This insulating base holds the battery terminals of an inverter: 60 V, 120 A. Datum: midway between the two lowest bolts.
- Six M8 x 25 bolts point forward, at 22 mm left and right, and 0, 26 and 76.8 mm up. Their heads are 13 mm across flats and 5.3 mm high, and must not turn while nuts are tightened from the front.
- A 4 mm lock nut holds each bolt; conductors 20 mm wide lie on these nuts.
- Behind is an earthed steel plate with M4 threads on the centre line, 12 and 58 mm up. Live metal stays 5.5 mm from it in air.
- A straight spanner laid across must not join the poles.
- A lid is held by two M3 screws on the centre line, 2.5 mm below and 79.5 mm above the datum, clear of the bolts' ends.
- Room: 49 mm to the left, 50 mm to the right, 16 mm down, 92 mm up.
- 20,000 a year; flame-retardant.

The block is a tray, open toward the plate, with the bolts' heads in hexagon sockets under its 3 mm top. The conductors rest on the lock nuts, so creep in the plastic cannot loosen an electrical joint.

The 16 mm height follows from the heads: less 3 mm of top and 5.3 mm of head, 7.7 mm of air remains to the plate. Two bosses carry the M4 screws' clamping force straight to it.

The bolts end 22 mm above the top. Two barriers between the poles rise 28 mm, so a straight spanner rests on them, 6 mm clear. They also part the earthed M4 screws from the poles. Two bridges join the barriers and take threaded inserts for the lid; they are cored out from behind, to keep the walls even.

Glass-filled PBT is stiff when warm and insulates. It must be a V-0 grade, as the plain one is not flame-retardant. Sockets, bosses and barriers in one piece suit moulding, and 20,000 a year repays the tool. Everything opens forward or back, and the walls have 1° of draft, so two plates suffice without slides.

The part in build123d (millimetres):

```python
"""Battery block. An insulating tray, open toward the plate: hexagon sockets hold the six bolts' heads, two barriers part the poles, and two bridges between them carry the lid.

The part's z points forward from the plate's face, and its y up; its origin is 38.5 above the brief's datum.
The constants' x and z are places in the whole inverter, where the datum is at x = -130, z = 76.
"""

from build123d import *

CLEAR = {3: 3.4, 4: 4.5, 5: 5.5, 6: 6.6, 8: 9}
NUT = {3: (5.5, 2.4), 4: (7, 3.2), 5: (8, 4.7), 6: (10, 5.2), 8: (13, 6.8)}  # across flats, high
POLE_X, BLOCK_X = (-152, -108), -130  # plus, minus
LUG_Z, FUSE_Z, FUSE_PITCH = 76, 102, 50.8  # strip fuse 50.8 on M8 studs
STUD_Z = (LUG_Z, FUSE_Z, FUSE_Z + FUSE_PITCH)
BLOCK_W, BLOCK_L, BLOCK_H, BLOCK_WALL, BLOCK_BARRIER, BLOCK_Z = 88, 107, 16, 3, 28, 114.5
BLOCK_SCREWS, BARRIER_PITCH = [(BLOCK_X, z) for z in (88, 134)], 15
LID_SCREWS = [(BLOCK_X, BLOCK_Z + s * 41) for s in (-1, 1)]
INSERT_D, INSERT_L = 4, 6  # heat-set, M3
STAND = (Align.CENTER, Align.CENTER, Align.MIN)
HANG = (Align.CENTER, Align.CENTER, Align.MAX)


def about(origin, places):
    return [(place[0] - origin[0], place[1] - origin[1]) for place in places]


BATTERY_STUDS = [(x, z) for x in POLE_X for z in STUD_Z]


def level(part, z):
    """The largest flat face at that height."""
    return part.faces().filter_by(Plane.XY).filter_by_position(Axis.Z, z - 0.01, z + 0.01).sort_by(SortBy.AREA)[-1]


def roots(part, z):
    """The edges at which bosses and ribs rise from that face."""
    return level(part, z).inner_wires().edges()


roof = BLOCK_H - BLOCK_WALL
studs, screws, bridges = (about((BLOCK_X, BLOCK_Z), places) for places in (BATTERY_STUDS, BLOCK_SCREWS, LID_SCREWS))
with BuildPart() as block:
    with BuildSketch():
        RectangleRounded(BLOCK_W, BLOCK_L, 5)
    extrude(amount=BLOCK_H, taper=1)
    with BuildSketch():
        RectangleRounded(BLOCK_W - 2 * BLOCK_WALL, BLOCK_L - 2 * BLOCK_WALL, 2)
    extrude(amount=roof, taper=1, mode=Mode.SUBTRACT)
    with Locations(*[(x, y, roof) for x, y in studs]):
        Cone(9.6, 9.8, 6, align=HANG)
    with BuildSketch(Plane.XY.offset(roof - 6)):
        with Locations(*studs):
            RegularPolygon(NUT[8][0] / 2 + 0.15, 6, major_radius=False)
    extrude(amount=6, taper=1, mode=Mode.SUBTRACT)
    with Locations(*screws):
        Cone(4.8, 5.1, roof, align=STAND)
    with BuildSketch(Plane.XY.offset(BLOCK_H)):
        with GridLocations(BARRIER_PITCH, 0, 2, 1):
            Rectangle(2.4, BLOCK_L - 10)
        with Locations(*bridges):
            Rectangle(BARRIER_PITCH, 9)
    extrude(amount=BLOCK_BARRIER, taper=1)
    fillet(roots(block.part, BLOCK_H) + level(block.part, roof).edges(), 0.8)
    with Locations(*screws):
        Cone(CLEAR[4] / 2 + 0.35, CLEAR[4] / 2, BLOCK_H, align=STAND, mode=Mode.SUBTRACT)
    with BuildSketch(Plane.XY.offset(roof)), Locations(*bridges):
        RectangleRounded(BARRIER_PITCH - 3, 5, 1.5)
    extrude(amount=BLOCK_WALL + BLOCK_BARRIER - INSERT_L, taper=1, mode=Mode.SUBTRACT)
    with Locations((0, 0, BLOCK_H + BLOCK_BARRIER)), Locations(*bridges):
        Hole(INSERT_D / 2, INSERT_L)
    with BuildSketch(Plane.XY.offset(BLOCK_H + BLOCK_BARRIER)), Locations(*bridges), GridLocations(10.5, 0, 2, 1):
        RectangleRounded(2.5, 4.5, 1)
    extrude(amount=-4, taper=2, mode=Mode.SUBTRACT)
    with Locations(*studs):
        Hole(4.2)

result = block.part
```
